- Job: the rear length of the right side of a machine's welded base. It carries deck, wall posts and cross members.
- Datum: its front end, where another rail continues the line behind a 3 mm weld gap.
- Cross members 160 mm high and 80 mm wide end on its inner face, centred at −1.5, 350.5, 1,170.5 and 1,840.5 mm. The first backs the gap.
- At the rear, 2,310.5 mm away on the outside, it meets a rear rail 80 mm wide and 160 mm high at a square corner.
- A levelling foot's pad is welded below, centred at 2,090.5 mm. The deck lies 160 mm above the pad.
- Load: 10 kN, taken midway between the foot and the cross member at 350.5 mm.
- Indoors, gritty and sometimes wet.
- 60 a year.

The rail has to fill the 160 mm between pad and deck and bend little over 1,740 mm. Box tube of 160 × 80 × 5 in S235 does both. Its section modulus is 90 cm³, so 10 kN at mid-span gives 4.35 kN m and 48 MPa, and it sags 0.7 mm.

It is sawn from stock, which needs no tooling. The front end is square for the butt weld. The rear end is mitred at 45°, so that the corner shows no open tube and the weld runs round the whole section. The outside measures 2,310.5 mm and the inside 80 less.

One hole of 25 mm goes through the outer wall, 860.5 mm from the front end and 113 mm above the underside. It vents the tube during welding, but it is too high to drain it: with this hole alone, water that gets in could stand 95 mm deep and rust the bare inside. So a 10 mm drain hole goes through the middle of the underside, at the same distance from the front end. There, 510 mm from the cross member, the load gives 2.55 kN m and 28 MPa. The hole's edge sees about three times that, 85 MPa, which S235 bears easily. The rail is painted with the welded base.

The model, in CadQuery:

```python
"""Long rail."""

import cadquery as cq

GAP = 3  # weld gap at the front end
LENGTH = 3450
BASE_Z = 85
BASE_TUBE = (80, 160, 5)
BASE_IN = 30
BASE_SEAM = 1108
VENT_HOLE = (1970, 198)  # the drain hole lies at the same length, in the underside


def box_tube(size, length):
    """Tube (w along y, h along z, wall) from x = 0."""
    w, h, wall = size
    outer = cq.Workplane("YZ").rect(w, h).extrude(length).edges("|X").fillet(2 * wall)
    inner = cq.Workplane("YZ").rect(w - 2 * wall, h - 2 * wall).extrude(length).edges("|X").fillet(wall)
    return outer.cut(inner)


BASE_W, BASE_H = BASE_TUBE[:2]
BASE_MID, BASE_BACK = BASE_Z + BASE_H / 2, LENGTH - BASE_IN
FRONT = BASE_SEAM + GAP / 2
RAIL_LENGTH = BASE_BACK - FRONT
HOLE_X = VENT_HOLE[0] - FRONT

# the mitre leaves the rail long on the -y side
mitre = (
    cq.Workplane("XY")
    .polyline([
        (RAIL_LENGTH, -BASE_W / 2),
        (RAIL_LENGTH - BASE_W, BASE_W / 2),
        (RAIL_LENGTH, BASE_W / 2),
    ])
    .close()
    .extrude(BASE_H, both=True)
)
vent = (
    cq.Workplane("XZ", origin=(HOLE_X, -BASE_W / 2, VENT_HOLE[1] - BASE_MID))
    .circle(25 / 2)
    .extrude(-6)
)
drain = cq.Workplane("XY", origin=(HOLE_X, 0, -BASE_H / 2)).circle(10 / 2).extrude(6)

rail = (
    box_tube(BASE_TUBE, RAIL_LENGTH)
    .cut(mitre)
    .cut(vent)  # vents the welded tube
    .cut(drain)  # drains it
)

result = rail
```
